In the keypad of a workshop heater, four loose snap domes sit on a circuit board under a cover film. A layer between board and cover must keep the domes over their contacts. Red digits shine through the same layer and must stand out from their unlit segments.

Positions are from the keypad's middle, x right, y up.
- Board and cover: 106 × 88 mm, corner radius 3 mm.
- Domes: 8.4 mm across and 0.5 mm high, at x 19 and 37.5 mm, y 0.5 and 24.5 mm. They must snap freely.
- The cover is formed to touch the dome tops 0.2 mm above its flat underside.
- Board and cover are both cut open for the display, 31 × 17 mm at (−30.5, 24) and 12 × 17 mm at (0, 24), and for a lamp, 3 mm at (−10.5, 29).
- Oily gloves press the keys; no oil may pass the openings.
- Yearly need: 2,000.

One sheet can locate the domes, filter the display and seal its openings. I use clear red polyester film, which passes the red light of the digits and darkens what surrounds them.

The thickness follows from the domes: they are 0.5 mm high and the cover meets them 0.2 mm above its flat underside, which leaves 0.3 mm for the film and its two adhesive joints. The film is 0.2 mm thick, and 0.05 mm of adhesive in each joint takes up the rest. A film of 0.3 mm would hold the cover 0.1 mm clear of the domes.

Four holes of 8.8 mm give each dome 0.2 mm of play all round. That keeps it over its contacts without gripping its edge as it snaps. Apart from the slots that join them, there are no other openings. The film runs unbroken across the display and lamp openings, so oil that enters through the cover stops there.

The outline matches the board and the cover, 106 × 88 mm with 3 mm corners, so that the three sheets bond right out to their edges. A flat shape with round holes and straight slots can be cut in one stroke of a steel-rule die. The narrowest piece of film, between the two holes of a row beside their slot, is 9.9 mm wide.

Three slots 2 mm wide join the four holes, one along each row and one between the rows, at the right-hand holes. Without them, each dome would be shut in a pocket of its own, and the air trapped there would resist the key and dull its snap. With them, a pressed dome pushes its air into the other pockets. The slots stay clear of the outer edge and the display openings, so they let no oil in, and the same die cuts them.

The part in FreeCAD (millimetres):

```python
"""Key spacer. Red film: it locates the domes and is the display's filter."""

import FreeCAD as App
import Part
from FreeCAD import Vector

KEYPAD = (106, 88)
KEYPAD_R = 3
FILM_T = 0.2  # leaves 0.05 for adhesive on each face
DOME_SEAT = 8.8
VENT_W = 2
KEY_ROWS = (24.5, 0.5)
ARROW_X = 19
ROUND_X = 37.5
KEYS = [(x, y) for x in (ARROW_X, ROUND_X) for y in KEY_ROWS]

width, height = KEYPAD
spacer = Part.makeBox(width, height, FILM_T, Vector(-width / 2, -height / 2, 0))
corners = [e for e in spacer.Edges if e.BoundBox.ZLength > FILM_T / 2]
spacer = spacer.makeFillet(KEYPAD_R, corners)

holes = [Part.makeCylinder(DOME_SEAT / 2, FILM_T + 2, Vector(x, y, -1)) for x, y in KEYS]
spacer = spacer.cut(holes)

# Vents join the holes, so that a pressed dome can push its air into the other pockets
top, bottom = KEY_ROWS
vents = [Part.makeBox(ROUND_X - ARROW_X, VENT_W, FILM_T + 2, Vector(ARROW_X, y - VENT_W / 2, -1)) for y in KEY_ROWS]
vents.append(Part.makeBox(VENT_W, top - bottom, FILM_T + 2, Vector(ROUND_X - VENT_W / 2, bottom, -1)))
spacer = spacer.cut(vents)

result = spacer
Part.show(result)
```
